- Covers the back of an emergency stop switch on a robot's screen head.
- Datum: z = 0 on the rear face of a 4 mm crosspiece, z toward the front; x and y from the middle of the crosspiece's end.
- Crosspiece: 77 mm high there, ending at x = -33. Countersunk M3 screws come through it from the front at x = ±27, y = ±32.5.
- Switch: 22 mm barrel at x = -4, reaching z = -32, with a 26 mm nut. Its wires need room behind.
- Cable: 4 mm, arriving from the +x side at about z = -30. A rubber grommet for a 16 mm hole in a 4 mm wall protects it.
- Screw heads of the tilt joint begin at x = 45.
- The crosspiece takes the blows on the button; the box takes only knocks and a tug on the cable.
- Needed: 50 a year, visible from behind.

A deep cup with screw bosses and a side hole, 50 times a year, does not pay for a mould. I print it in nylon powder.

It is 66 x 77 mm, flush with the crosspiece's end and edges, and its inner wall at x = 33 stays 12 mm clear of the tilt screws. At 51 mm deep with a 4 mm floor, it leaves 15 mm behind the switch for terminals and the bend of the wires.

The wall is 4 mm because the grommet is made for that. Its 16 mm hole is in the +x wall at z = -30, where the cable arrives.

The grommet does not hold the cable: that is 4 mm thick and the grommet's bore is 11 mm, so by itself it would let a tug go straight to the switch's terminals. A small bridge on the inside of the floor, beside the switch at x = 0, y = 22, takes the tug instead, with a 5 x 2.5 mm opening under it for a cable tie. The opening runs along x, where there is most room to thread the tie, and the cable lies over the bridge along y. It is tied before the box goes on, with enough loose wire beyond the tie to reach the terminals while the box is off.

Four 10 mm bosses run the full depth in the corners and join the walls. Each has a 4 mm hole, 8 mm deep, for a threaded M3 insert, so the screws can be undone often without wearing the nylon. The rear edges are rounded by 2 mm.

The part in build123d (millimetres):

```python
"""Stop box. A cup behind the crosspiece; z = 0 is its rim."""

from build123d import *

GROMMET_HOLE = 16


def grid(dx, dy, x=0, y=0):
    """Four spots on a rectangle about x, y."""
    return [(x + i * dx / 2, y + j * dy / 2) for i in (1, -1) for j in (-1, 1)]


CROSS_Y = (33, 110)
STOP_BOX = (66, 77, 51)
STOP_WALL = 4
STOP_BOX_X = -105
STOP_Y = sum(CROSS_Y) / 2
STOP_SCREWS = grid(54, 65, STOP_BOX_X, STOP_Y)
STOP_CABLE_Z = -30  # grommet in the box's inner wall
TIE_BRIDGE, TIE_AT, TIE_HOLE = (6, 11, 5), (0, 22), (5, 2.5)  # a bridge on the floor, to which the cable is tied
UP, DOWN = (0, 0, 1), (0, 0, -1)


def rounded(plane, w, h, r=0, at=(0, 0)):
    """Sketch of a rectangle with round corners."""
    with BuildSketch(plane) as sketch:
        with Locations(at):
            RectangleRounded(w, h, r) if r else Rectangle(w, h)
    return sketch.sketch


def discs(plane, spots, d):
    with BuildSketch(plane) as sketch:
        with Locations(*spots):
            Circle(d / 2)
    return sketch.sketch


def add_up(sketch, amount, way=UP):
    extrude(sketch, amount, dir=way)


def cut(sketch, amount, way=UP):
    extrude(sketch, amount, dir=way, mode=Mode.SUBTRACT)


def drill(plane, spots, d, depth):
    """Holes that go depth into the plane. A tapped hole is drawn at its major diameter."""
    cut(discs(plane, spots, d), depth, -plane.z_dir)


def moved(spots, by):
    return [(x + by[0], y + by[1]) for x, y in spots]


w, h, depth = STOP_BOX
spots, wall = moved(STOP_SCREWS, (-STOP_BOX_X, -STOP_Y)), STOP_WALL
with BuildPart() as box:
    add_up(rounded(Plane.XY, w, h, 3), depth, DOWN)
    fillet(box.edges().group_by(Axis.Z)[0], 2)
    cut(rounded(Plane.XY, w - 2 * wall, h - 2 * wall, 2), depth - wall, DOWN)
    add_up(discs(Plane.XY, spots, 10), depth - wall, DOWN)
    drill(Plane.XY, spots, 4, 8)
    drill(Plane.YZ.offset(w / 2), [(0, STOP_CABLE_Z)], GROMMET_HOLE, wall)
    x, y, floor = *TIE_AT, wall - depth
    add_up(rounded(Plane.XY.offset(floor), *TIE_BRIDGE[:2], 0, TIE_AT), TIE_BRIDGE[2])
    cut(rounded(Plane.YZ.offset(x - TIE_BRIDGE[0] / 2), *TIE_HOLE, 0, (y, floor + TIE_HOLE[1] / 2)), TIE_BRIDGE[0], (1, 0, 0))

result = box.part
```
